This panel closes the upper flank of a low warehouse robot. Measure x from its centre line, y from mid-length and z from the floor.

- The outer face is at x = 380. A laser scanner looks out below, so nothing may hang under z = 125.
- The top plate's underside is at 165.2. Its edge is at x = 378 up to y = ±66, then runs straight in to x = 260 at y = ±532. It has 5.5 mm holes at (330, ±66) and (265, ±471), reached only from above.
- Moulded end covers start at y = ±481.9 on the flank. Their tops fall outward at 10.5°, square to the plate's slanted edge, from z = 169.8 at (263, ±533), and the panel must continue that surface.
- Two frame ears, 3.4 mm thick, reach out to x = 380 at y = ±84 to ±87.4, z = 138 to 156. Just below, from z = 135.2 to 138, each has a shoulder at x = 377.3. Welding scatters them.
- Knocks, damp, -25 to +40 °C. 600 a year.

Flank, roof and fixing tabs can all be unfolded into one sheet, so the cover is laser cut from 1.9 mm S235 and folded in seven bends. At 600 a year this needs no press tool.

Along the middle, 128 mm each way, the upright face turns into a flange that reaches under the top plate to x = 316. Beyond that the plate's edge runs inward, and a flat wing on each side fills the triangle, but for a slit 2 to 4 mm wide along the plate's edge. It lies in the plane of the end cover's 10.5° slope and stops 2 to 3 mm short of it. Hung from the plate's underside, it would lie 5.1 mm below the end cover's top and not continue that surface. So it starts level with the plate's top, and its end stands 2 to 5 mm above the flange beside it. A small tab at each wing's inner edge steps down a 15° ramp and bends level again under the plate. The ramp is 10 mm long between its bends, enough for a common 12 mm V-die, so it needs no joggle tool; a steeper one would. It leaves a dip in the wing, 33 mm long and 13 mm wide, at the plate's edge.

Nobody can hold a nut inside, so flange and tabs have holes for four M5 clinch nuts under the plate's holes.

The ears pass through slots with 0.8 mm of play all round, for powder coat and welding scatter. Under each slot the ear's shoulder, 0.8 mm behind the face, bears it against knocks. The lower edge stays at 125, clear of the scanner's view.

The model, in build123d:

```python
"""Side cover. An upright skirt, a flange under the top plate, and a sloping wing at each end with a tab under the plate."""

import math
from build123d import *

G14 = 1.9
G12 = 2.66
G11 = 3.04
G10 = 3.42
PLATE = 4.76
LUG = 6.35
BEND = {G14: 2, G12: 3.2, G11: 3.2, G10: 3.5, PLATE: 5, LUG: 8.6}
CLINCH = {3: (4.2, 6.3, 1.5), 4: (5.4, 7.9, 2), 5: (6.4, 8.7, 2)}  # self-clinching nuts: hole, body, height
HALF_WIDTH = 380
HEIGHT = 170
TOP_UNDER = HEIGHT - PLATE
SLOT_TOP = 125
BAY_Y = 84
CROSS_Y = BAY_Y + G10
EAR_TAB, EAR_PLAY = (136, 156), 0.8  # play: round an ear in its side cover's slot, and at its shoulder
TOP_END, TOP_WAIST = (260, 532), (378, 66)
EDGE_ANGLE = math.degrees(math.atan2(TOP_WAIST[0] - TOP_END[0], TOP_END[1] - TOP_WAIST[1]))
SHOULDER = 10.5  # fall of the covers toward the sides
COVER_START = (263, 533, 169.8)  # where an end cover's top begins to fall
STEP, STEP_START = 15, 1  # a tab's ramp down from its wing: angle, and distance of its foot from the plate's edge
WING_START, WING_END, SIDE_FLANGE_X = 128, 480, 316
SIDE_COVER_SCREWS = [(x, e * y) for e in (-1, 1) for x, y in ((330, 66), (265, 471))]
X = Vector(1, 0, 0)
Z = Vector(0, 0, 1)
SIDES = (-1, 1)
CUT = Mode.SUBTRACT


def sin(degrees):
    return math.sin(math.radians(degrees))


def cos(degrees):
    return math.cos(math.radians(degrees))


def tan(degrees):
    return math.tan(math.radians(degrees))


def upward(face):
    return face if face.normal_at().Z > 0 else -face


def outline(*points):
    """A flat face through (x, y) corners; a third number rounds that corner."""
    spots, corners = [Vector(p[0], p[1]) for p in points], []
    for k, (point, here) in enumerate(zip(points, spots)):
        if len(point) < 3 or not point[2]:
            corners.append((here, None, here))
            continue
        back, on = (spots[k - 1] - here).normalized(), (spots[(k + 1) % len(spots)] - here).normalized()
        half = back.get_angle(on) / 2
        reach = point[2] / tan(half)
        corners.append((here + back * reach, here + (back + on).normalized() * (point[2] / sin(half) - point[2]), here + on * reach))
    edges = []
    for (start, middle, end), (after, _, _) in zip(corners, corners[1:] + corners[:1]):
        if middle is not None:
            edges.append(Edge.make_three_point_arc(start, middle, end))
        if (after - end).length > 1e-6:
            edges.append(Edge.make_line(end, after))
    return upward(Face(Wire(edges)))


def rect(x0, x1, y0, y1, r=0):
    return outline((x0, y0, r), (x1, y0, r), (x1, y1, r), (x0, y1, r))


def disc(d, x=0, y=0):
    return Face(Wire.make_circle(d / 2, Plane((x, y, 0))))


def section(points, t):
    """Sheet of gauge t, bent along a line of points; the metal lies to the left of the line."""
    spots = [Vector(*p) for p in points]
    ways = [(b - a).normalized() for a, b in zip(spots, spots[1:])]
    near, far = [], []
    for here, before, after in zip(spots, ways[:1] + ways, ways + ways[-1:]):
        turn = before.cross(after).Z
        radii = (0, 0) if abs(turn) < 1e-9 else (BEND[t] + t, BEND[t]) if turn > 0 else (BEND[t], BEND[t] + t)
        across = here + Z.cross(before + after) * (t / (1 + before.dot(after)))
        near.append((here.X, here.Y, radii[0]))
        far.append((across.X, across.Y, radii[1]))
    return outline(*near, *reversed(far))


def prism(face, low, high, plane=Plane.XY, mode=Mode.ADD):
    """Extrudes a face, drawn on a plane, between two offsets from it."""
    extrude(plane.offset(low) * face, amount=high - low, dir=plane.z_dir, mode=mode)


def bores(d, points, low, high, plane=Plane.XY):
    """Round holes in the open part, between two offsets from a plane."""
    extrude([plane.offset(low) * disc(d, *p) for p in points], amount=high - low, dir=plane.z_dir, mode=CUT)


def edge_bend(plane, start, end, angle, t):
    """Bends the sheet on a plane along an edge, leaving to its left; up is positive. Gives the plane of the flange: x along the edge, y away from it."""
    a, b = plane.from_local_coords(start), plane.from_local_coords(end)
    along, up = (b - a).normalized(), plane.z_dir
    axis = Axis(a + up * (t + BEND[t] if angle > 0 else -BEND[t]), along if angle > 0 else -along)
    revolve(Face(Wire.make_polygon([a, b, b + up * t, a + up * t])), axis, abs(angle))
    return Plane(axis.position + (a - axis.position).rotate(Axis((0, 0, 0), axis.direction), abs(angle)), along, up.rotate(Axis((0, 0, 0), axis.direction), abs(angle)))


def shoulder_plane(e):
    """The sloping top of an end cover, which the wing continues; x runs down the slope."""
    out = Vector(cos(EDGE_ANGLE), e * sin(EDGE_ANGLE))
    return Plane((COVER_START[0], e * COVER_START[1], COVER_START[2]), out * cos(SHOULDER) - Z * sin(SHOULDER), out * sin(SHOULDER) + Z * cos(SHOULDER))


def on_plane(plane, x, y):
    """The point of a sloping plane above (x, y)."""
    n, o = plane.z_dir, plane.origin
    return Vector(x, y, o.Z - (n.X * (x - o.X) + n.Y * (y - o.Y)) / n.Z)


def top_edge_x(y):
    return TOP_END[0] + (TOP_END[1] - abs(y)) * tan(EDGE_ANGLE)


t, r = G14, BEND[G14]
wall, knee = Plane.YZ.offset(HALF_WIDTH - t), TOP_UNDER - t - r
flat = lambda plane, p: tuple(plane.to_local_coords(p))[:2]
with BuildPart() as piece:
    prism(rect(-WING_START - 2, WING_START + 2, SLOT_TOP, knee - 6), 0, t, wall)
    prism(section([(HALF_WIDTH, knee - 7), (HALF_WIDTH, TOP_UNDER), (SIDE_FLANGE_X, TOP_UNDER)], t), -WING_START, WING_START, Plane.XZ)
    for e in SIDES:
        slope = shoulder_plane(e)
        fold = Vector(1, 0, 0).get_angle(slope.z_dir)
        near, far = (on_plane(slope, HALF_WIDTH, e * y) for y in (WING_START + 2, WING_END))
        run = (far - near).normalized()
        drop = run.cross(X) * e * (t + r) * tan(fold / 2)
        a, b = (flat(wall, p + drop) for p in (near, far))
        prism(outline((a[0], SLOT_TOP), (b[0], SLOT_TOP), b, a), 0, t, wall)
        wing = edge_bend(wall, *(a, b)[::e], -fold, t)
        edge = lambda y, out=1: flat(wing, on_plane(slope, top_edge_x(y) + out, e * y))
        beside = lambda y, out: edge(y + out * sin(EDGE_ANGLE) * cos(EDGE_ANGLE), out)  # square out from the plate's edge at y
        length, tab_y = math.dist(a, b), SIDE_COVER_SCREWS[-1][1]
        # The wing's height over its tab at the plate's edge, and what the step's two bends take of it and across it, give the ramp's length
        rise = on_plane(slope, TOP_END[0], e * TOP_END[1]).Z - TOP_UNDER
        down = (t + r) * (cos(SHOULDER) - cos(STEP)) + r * (1 - cos(STEP))
        over = STEP_START + (t + r) * (sin(SHOULDER) + sin(STEP)) + r * sin(STEP)
        ramp_long = (rise - down - over * tan(SHOULDER)) / (sin(STEP) + cos(STEP) * tan(SHOULDER))
        setback = (over + ramp_long * cos(STEP)) / cos(EDGE_ANGLE)
        tip = [beside(tab_y - 14, setback), beside(tab_y + 18, setback)]
        prism(outline(*[(0, 0), (length, 0)][::e], edge(TOP_END[1] - 3, 4),
                      beside(tab_y + 21, 4), beside(tab_y + 21, setback + 2), beside(tab_y + 18, setback + 2), tip[1],
                      tip[0], beside(tab_y - 14, setback + 2), beside(tab_y - 17, setback + 2), beside(tab_y - 17, 4), edge(WING_START + 3, 2)), 0, t, wing)
        ramp, wide = edge_bend(wing, *tip[::e], -SHOULDER - STEP, t), math.dist(*tip)
        prism(rect(0, wide, 0, ramp_long), 0, t, ramp)
        tab = edge_bend(ramp, (0, ramp_long), (wide, ramp_long), STEP, t)
        prism(outline((0, 0), (wide, 0), (wide, 18.5, 3), (0, 18.5, 3)), 0, t, tab)
        prism(rect(e * (BAY_Y - EAR_PLAY), e * (CROSS_Y + EAR_PLAY), EAR_TAB[0] + 2 - EAR_PLAY, EAR_TAB[1] + EAR_PLAY), 0, t, wall, CUT)
    bores(CLINCH[5][0], SIDE_COVER_SCREWS, TOP_UNDER - t - 1, HEIGHT)

result = piece.part
```
